Two of these hold the upper edge of a robot's removable tail cover away from its frame. On one side is an aluminium post whose face has an open slot 8.2 mm wide along its middle, with a 4.5 mm hole across the post on the stud's axis. On the other is the cover, 3 mm of ABS with a 4.5 mm hole, its inner face 144 mm behind the post's. The cover's lower edge is fixed to the base and takes weight and sideways loads, so the stud sees only a push or pull of 120 N along its length. The cover comes off often, for the fuse. Four a year.

A plain distance piece with a thread in each end is enough, so I saw it from round aluminium bar to 144 mm and tap it M4 at both ends. The load of 120 N is nothing for the bar, and aluminium threads stand repeated removal of the cover.

The slot in the post settles the diameter. The stud has to bridge 8.2 mm and bear on the lips at both sides; 12 mm gives it 1.9 mm on each. A bar of 8 mm would pull into the slot.

Each thread is 12 mm deep, with 4 mm more drilled below it for the tap. The screw through the post can then stay in place while the cover's own screw is undone. But the stud is round, and undoing the cover's screw also tends to unscrew it from the post. So the post's screw, which clamps only metal, gets a medium thread lock and the cover's screw goes in dry.

The part in CadQuery (millimetres):

```python
"""Tail stud."""

from math import radians, tan
import cadquery as cq

CHASSIS_Y = (-335, 359)
POST = 30
LOW_YS = (-140, 200)

TAP_DRILL = {3: 2.5, 4: 3.3, 5: 4.2, 6: 5, 8: 6.8}
TAP_ROOM = 4  # drilled beyond a blind thread

STUD_D = 12
STUD_L = CHASSIS_Y[1] - LOW_YS[1] - POST / 2
STUD_TAP = 12
d = STUD_D
length = STUD_L
thread = 4
depth = STUD_TAP

drill_r = TAP_DRILL[thread] / 2
drill_end = length - depth - TAP_ROOM

tap_hole = (
    cq.Workplane("XZ")
    .polyline([
        (0, length),
        (thread / 2, length),
        (thread / 2, length - depth),
        (drill_r, length - depth),
        (drill_r, drill_end),
        (0, drill_end - drill_r / tan(radians(59))),
    ])
    .close()
    .revolve(360, (0, 0, 0), (0, 1, 0))
)

bar = (
    cq.Workplane("XY")
    .circle(d / 2)
    .extrude(length)
    .cut(tap_hole)
    .cut(tap_hole.mirror("XY", (0, 0, length / 2)))
)

result = bar
```
